- Mounts a small air filter in the door wall of a sealed wafer box, which must breathe during flights.
- Wall: 3 mm thick, with a plain round hole of 12 mm. Datum: the wall's outer face on the hole's axis.
- Filter: a bought capsule with a disc 10 mm across and 3 mm thick, and a spigot 4 mm across on either side, 8.5 mm long. It lies on the outer side of the wall.
- All air must pass the filter. Nothing may leak round the disc or through the hole's edge at 20 mbar either way.
- Fitted from outside by hand, without tools or glue, and renewed the same way.
- It touches the wafers' air, so it must give off next to nothing. Up to 70 °C, 100,000 a year.

A plain hole, no glue and a tight edge call for a soft grommet. The neck is 12.5 mm across in the 12 mm hole and 2.7 mm long on the 3 mm wall, so it seals both round and across. The outer flange is 15 mm wide. The inner one is 14 mm and tapers to 12 mm at its end, so it pushes through from outside.

The filter's disc sits in a bore of 9.5 mm, which grips it by 0.25 mm all round. It goes in from the inner end, over a low ring that then holds it against the end wall. The outer spigot leaves through a 4 mm hole there.

Silicone stretches enough for both snaps and bears 70 °C with ease. It is pressed in a mould that parts at the large flange, and the small flange strips out. Four hours at 200 °C drive off the siloxanes that would otherwise reach the wafers.

CAD program (CadQuery, mm):

```python
"""Vent sleeve. Two flanges grip the door's wall, whose outer face is z = 0; a ring in the bore keeps the filter in."""

import cadquery as cq

SHEET = 3
VENT_D = 12
FILTER_D = 10

r, tight, grip = VENT_D / 2, 0.25, 0.3 - SHEET
bore = FILTER_D / 2 - tight
profile = [
    (bore, -SHEET - 1.5), (r, -SHEET - 1.5), (r + 1, -SHEET - 0.4), (r + 1, grip), (r + tight, grip), (r + tight, 0), (r + 1.5, 0), (r + 1.5, 1.5),
    (r + 1, 1.5), (r + 0.7, 8.5), (2, 8.5), (2, 7), (bore, 7), (bore, 4), (bore - 0.5, 3.7), (bore, 2.5),
]

result = cq.Workplane("XZ").polyline(profile).close().revolve(360, (0, 0, 0), (0, 1, 0))
```
